- The lower half of a drone's hollow arm, with the lower half of the motor pod at its end.
- Datum: the middle of the joint's collar; x runs outward, z up.
- Root: fits round a 35.9 mm metal spigot from x = 3.7 to 20, with M2.5 threads at x = 14, 45° to either side of straight down.
- The upper half meets it on a plane that rises 5° outward, through the joint's axis at x = 14.
- The motor's axis is upright at x = 210. Its plate, 69.6 mm across, lies level at x = 212, z = 16 to 18.5, and is bonded in.
- A speed controller, 36 x 22 x 9 mm, goes in from below on a 55 mm round cover with three M2 screws on a 50 mm circle. The cover's seat is centred at x = 214, z = -6.6 and rises 13° outward. The screws' threads are in an aluminium ring, 55 mm across and 3 mm thick, that is bonded inside the pod; two ribs stand in it and carry the motor plate.
- Loads: 18 N of thrust; 54 N when the aircraft is lifted by the pod.
- Sun, dust, knocks. 600 a year.

A large, light half-shell at 600 a year suits vacuum forming: the tool is cheap, and ASA stands sunlight. The wall is 2 mm.

Forming wants a shape that leaves its tool. The part is therefore widest at the seam, and the pod's flanks lean inward, by 5.5° at 8 mm below the seam and more further down. The pod's radius is 37 mm, which leaves 70 mm inside for the motor plate.

From the 40 mm round cuff the arm narrows in an S-curve to 35 mm wide and 24 mm deep over both halves. Bonded into a closed tube, that waist has 965 mm³ of section; 54 N at 139 mm is 7.5 N m, or 8 MPa.

The pod's underside is a flat with a 45 mm opening. The speed controller's diagonal is 42 mm, so it passes. Three 2.2 mm holes serve the cover and two 2.7 mm holes the root screws.

CAD program (CadQuery, mm):

```python
"""Arm bottom. The origin is on the joint's axis, 14 mm outward of the collar's middle; the seam is the XY plane, so x rises 5° against the brief's x."""

import math
import cadquery as cq

CLEAR = {2: 2.2, 2.5: 2.7, 3: 3.2, 4: 4.3}
WHEELBASE = 820
CREASE_Z = 357
SKIN = 2
STUB_D = 40
COLLAR_X = 200
COLLAR_W = 7
COLLAR_GAP = 0.2
ROOT_SCREW_X = 14
DIHEDRAL = 5
ARM_KINK_X = 14
ARM_CUFF_X = 22
ARM_WAIST_L = 49
ARM_WIDTH = 35
ARM_DEPTH = 24
ARM_NECK_DEPTH = 26
ARM_STEP = 7
ARM_SECTIONS = 25
POD_X = 199
POD_R = 37
POD_BELOW = (-36, 32.5, 11)  # height over the seam, radius, lean of the flank
POD_CHEEK = (-8, 36.5, 5.5)
POD_ABOVE = (34, 26, -32)
POD_TOP_Z = 402
POD_TOP_ROUND = 4
POD_DEPTH = 24
POD_SLOPE = 13
POD_BOTTOM_ROUND = 6.5
POD_BLEND = 11
POD_HATCH_D = 45
COVER_PCD = 50
FLIP = cq.Location((0, 0, 0), (1, 0, 0), 180)


def sin(degrees):
    return math.sin(math.radians(degrees))


def cos(degrees):
    return math.cos(math.radians(degrees))


SHELL_END = COLLAR_W / 2 + COLLAR_GAP


def root_screws(x, angles=(45, 135, 225, 315)):
    """Places of the radial screws round the x axis, on the skin."""
    return [cq.Location((x, 0, 0), (1, 0, 0), angle - 90) * cq.Location((0, 0, STUB_D / 2)) for angle in angles]


LEVEL = cq.Location((0, 0, 0), (0, 1, 0), DIHEDRAL) * cq.Location((-ARM_KINK_X, 0, 0))
MOTOR_X = WHEELBASE / 2 - COLLAR_X
POD_TOP = LEVEL * cq.Location((MOTOR_X, 0, POD_TOP_Z - CREASE_Z))
POD_BOTTOM = cq.Location((POD_X, 0, -POD_DEPTH), (0, 1, 0), DIHEDRAL - POD_SLOPE) * FLIP


def arm_section(x):
    """Width and depth of the arm: it leaves the round cuff in an S-curve, and deepens a little toward the pod."""
    t = min((x - ARM_CUFF_X) / ARM_WAIST_L, 1)
    cuff = 1 - t * t * (3 - 2 * t)
    depth = ARM_DEPTH + (ARM_NECK_DEPTH - ARM_DEPTH) * ((x - ARM_CUFF_X) / (POD_X - ARM_CUFF_X)) ** 2
    return ARM_WIDTH + (STUB_D - ARM_WIDTH) * cuff, depth + (STUB_D - depth) * cuff


def across(frame, x):
    """Workplane across the x axis of a frame."""
    return cq.Workplane(cq.Plane(frame * cq.Location((x, 0, 0)) * cq.Plane.named("YZ").location))


def arm_form(wall, past=0):
    """The arm with its pod, a wall inside the skin; the root runs past its end."""
    rows = [POD_BELOW, POD_CHEEK, (0, POD_R, 0), POD_ABOVE]
    pod = (
        cq.Workplane("XZ")
        .spline(
            [(POD_X + r - wall / cos(lean), z) for z, r, lean in rows],
            tangents=[(sin(lean), cos(lean)) for _, _, lean in rows],
        )
        .lineTo(POD_X, POD_ABOVE[0])
        .lineTo(POD_X, POD_BELOW[0])
        .close()
        .revolve(360, (POD_X, 0, 0), (POD_X, 1, 0))
    )
    for end, face, radius in ((POD_TOP, ">Z", POD_TOP_ROUND), (POD_BOTTOM, "<Z", POD_BOTTOM_ROUND)):
        plane = cq.Plane(end * cq.Location((0, 0, -wall)))
        pod = pod.cut(cq.Workplane(plane).rect(200, 200).extrude(100))
        pod = pod.faces(face).edges().fillet(radius - wall)

    sections = []
    for k in range(ARM_SECTIONS):
        x = ARM_CUFF_X + k * ARM_STEP
        width, depth = arm_section(x)
        frame = cq.Location((-ARM_KINK_X, 0, 0)) if k else LEVEL
        sections.append(across(frame, x).ellipse(width / 2 - wall, depth / 2 - wall).val())
    arm = (
        cq.Workplane(obj=cq.Solid.makeLoft(sections))
        .union(pod)
        .edges()
        .filter(lambda e: abs(e.BoundingBox().center.x - POD_X + POD_R) < POD_BLEND)
        .fillet(POD_BLEND + wall)
    )
    root = across(LEVEL, ARM_CUFF_X).circle(STUB_D / 2 - wall).extrude(SHELL_END - past - ARM_CUFF_X)
    return arm.union(root)


ARM_BOTTOM_HOLES = [LEVEL * place for place in root_screws(ROOT_SCREW_X, (225, 315))]

pod_bottom = cq.Plane(POD_BOTTOM)
half = (
    arm_form(0)
    .cut(arm_form(SKIN, 1))
    .cut(cq.Workplane("XY").box(600, 200, 100, centered=(True, True, False)))
    .cut(cq.Workplane(pod_bottom).circle(POD_HATCH_D / 2).extrude(-2 * SKIN))
    .cut(
        cq.Workplane(pod_bottom)
        .polarArray(COVER_PCD / 2, 180, 360, 3)
        .circle(CLEAR[2] / 2)
        .extrude(-2 * SKIN)
    )
)
for place in ARM_BOTTOM_HOLES:
    half = half.cut(cq.Workplane(cq.Plane(place)).circle(CLEAR[2.5] / 2).extrude(-2 * SKIN))

result = half
```
